- Needed: 30,000 a year, one per pool robot.
- The robot sucks dirt through a slot in its flat underside. This part closes the gap behind the slot, so that water comes from the brush ahead of it.
- Datum: pool floor z 0, rear axle y 0, mid-plane x 0.
- The underside lies at z 16. Three pilots for 3.5 mm screws are at x −49, 0 and 49, y 106.
- Room: y 82 to 138, and x within 90 each side. The inlet's flange begins at y 139. The tracks run on the floor, with their inner edges at x 98.5 each side.
- It travels forward at 0.2 m/s over tile, liner or rough concrete, and sideways and back in turns. It must pass pebbles and floor fittings without lifting the robot.
- Chlorinated or salt water.

Without a seal, the gap behind the slot is 197 x 16 mm between the tracks, about 3,150 mm2. The blade has to close most of that and still give way to a pebble, so it is soft: TPE, injection moulded in one piece with its fixing flange.

The flange is 2.5 mm thick and takes the three screws. From its front edge the blade hangs down, 2.5 mm thick at the root and 1.4 at the tip, so the bend spreads over its height instead of gathering at the root. The tip stops 1 mm above the floor, which spares it constant wear on concrete.

Ten slots, 16 mm apart and 9 mm deep, divide it into eleven strips. A pebble lifts one or two of them while the rest stay down. The slots taper from 2.3 to 1.6 mm. Together with the gap under the tip they leave about 350 mm2 open. The 10.5 mm between each end of the blade and the track adds about 340, which makes 690 mm2 in all, a little over a fifth of what there was.

The model, in build123d:

```python
"""Suction blade."""

import math
from build123d import *

DOWN = (0, 0, -1)
CLEAR = 3.9
FLOOR_Z = 16
BLADE_Y, BLADE_SCREWS = 115, [(x, 106) for x in (-49, 0, 49)]


def tan(degrees):
    return math.tan(math.radians(degrees))


def inset(corners, by):
    """The counter-clockwise outline (u, v, radius) with each side moved inward."""
    points, out = [Vector(*c[:2]) for c in corners], []
    for k, c in enumerate(corners):
        a, b = (points[k] - points[k - 1]).normalized(), (points[(k + 1) % len(points)] - points[k]).normalized()
        p = points[k] + Vector(-a.Y - b.Y, a.X + b.X) * (by / (1 + a.dot(b)))
        r = c[2] if len(c) > 2 else 0
        out.append((p.X, p.Y, max(r - math.copysign(1, a.cross(b).Z) * by, 0.3) if r else 0))
    return out


def sketch(corners, plane=Plane.XY):
    """A face through corners (u, v) or (u, v, radius)."""
    points, turns = [Vector(*c[:2]) for c in corners], []
    for k, c in enumerate(corners):
        p, r = points[k], c[2] if len(c) > 2 else 0
        a, b = (points[k - 1] - p).normalized(), (points[(k + 1) % len(points)] - p).normalized()
        half = math.acos(max(a.dot(b), -1)) / 2
        turns.append((p + a * (r / math.tan(half)), p + (a + b).normalized() * (r / math.sin(half) - r), p + b * (r / math.tan(half))) if r else (p,))
    edges = []
    for turn, following in zip(turns, turns[1:] + turns[:1]):
        edges += [Edge.make_three_point_arc(*turn)] if len(turn) > 1 else []
        edges.append(Edge.make_line(turn[-1], following[0]))
    return plane * Face(Wire(edges))


def lofted(faces, ruled=True):
    return Solid.make_loft([f.outer_wire() for f in faces], ruled)


def prism(corners, start, end, draft=0, plane=Plane.XY, true_at=None):
    """The outline drawn from start to end along the plane's normal, narrowing by draft; it has its size at start, or at true_at."""
    if not draft:
        return Solid.extrude(sketch(corners, plane.offset(start)), plane.z_dir * (end - start))
    zero, way = start if true_at is None else true_at, math.copysign(1, end - start)
    return lofted([sketch(inset(corners, (at - zero) * way * tan(draft)), plane.offset(at)) for at in (start, end)])


def across(corners, x0, x1, draft=0):
    """An outline in y and z, drawn along x."""
    return prism(corners, x0, x1, draft, Plane.YZ)


def along(corners, y0, y1):
    """An outline in x and z, drawn along y."""
    return prism(corners, -y0, -y1, 0, Plane.XZ)


def peg(at, way, d, length, draft=0):
    """A round pin, boss or hole of diameter d at its start, narrowing by draft."""
    plane = Plane(at, z_dir=way)
    return Solid.make_cone(d / 2, d / 2 - length * tan(draft), length, plane) if draft else Solid.make_cylinder(d / 2, length, plane)


def cut(*solids):
    add([s for shape in solids for s in shape.solids()], mode=Mode.SUBTRACT)


with BuildPart() as blade:
    add(across([(BLADE_Y - 15, FLOOR_Z - 2.5), (BLADE_Y - 1.3, FLOOR_Z - 2.5, 1), (BLADE_Y - 0.7, 1), (BLADE_Y + 0.7, 1), (BLADE_Y + 1.3, FLOOR_Z), (BLADE_Y - 15, FLOOR_Z)], -88, 88))
    cut(*(along([(x - 1.2, 0), (x + 1.2, 0), (x + 0.8, 10), (x - 0.8, 10)], BLADE_Y - 3, BLADE_Y + 3) for x in range(-72, 73, 16)))
    cut(*(peg((x, y, FLOOR_Z), DOWN, CLEAR, 3) for x, y in BLADE_SCREWS))

result = blade.part
```
